Under the upright plate of a tube feeder there is a gap 18 mm high, and a drive belt runs behind it at 0.84 m/s; this part keeps an operator's fingers from reaching the belt through that gap. The plate is 25 mm thick with a flat, free back, the gap lies between its lower edge and the machine's table, and it is bounded by a foot on the left and a block on the right, 105.5 mm apart, while the belt's near edge is 31 mm behind the plate. Allow for a push of 50 N from the front at table level, in a dry workshop, and for 120 machines a year with one each.

A flat strip behind the plate is enough to close the gap, so it is cut by laser from 1.5 mm DC01 and needs no bend. It measures 103 x 37 mm. That leaves 1 mm to the table and to the foot and 1.5 mm to the block: room to fit it, but too narrow for a fingertip.

The strip overlaps the plate by 20 mm, and two M5 screws 70 mm apart hold it there through 5.5 mm holes. A push at the lower edge acts 28 mm below the screws. Spread over the 92 mm of sheet left between and beside the holes, it gives 50 x 28/34.5 = 41 MPa, which soft sheet steel bears.

Lying on the back of the plate, the strip uses only 1.5 mm of the 31 mm in front of the belt. The corners have a radius of 2 mm, and the finish is blackened.

CAD program (OpenSCAD, mm):

```openscad
// Gap strip. Keeps fingers from the belt behind the gap under the feeder's plate.
// The origin is on the tube's line at the feeder's middle, 172 above the table and 57 in front
// of the plate's back. Y points to the back, Z up; the foot ends at x = -168.

$fn = 96;

LINE_Z = 902;
SHEET = 1.5;
CLEAR_5 = 5.5;  // ISO 273
TABLE_Z = 730;
TABLE = TABLE_Z - LINE_Z;  // the table's face, from the tube line
BACKING_Z = [42, 57];
FEEDER_PLATE_Y = [32, BACKING_Z[1]];
GAP_STRIP_X = [-167, -64];
GAP_STRIP_H = 38;
GAP_STRIP_SCREWS = [for (x = [-150, -80]) [x, TABLE + 29]];
CORNER_R = 2;

back = FEEDER_PLATE_Y[1];

// The strip's face: x, z
module outline() {
    offset(r = CORNER_R) offset(delta = -CORNER_R)
        translate([GAP_STRIP_X[0], TABLE + 1])
            square([GAP_STRIP_X[1] - GAP_STRIP_X[0], GAP_STRIP_H - 1]);
}

translate([0, back + SHEET, 0])
    rotate([90, 0, 0])
        linear_extrude(SHEET)
            difference() {
                outline();
                for (p = GAP_STRIP_SCREWS)
                    translate(p) circle(d = CLEAR_5);
            }
```
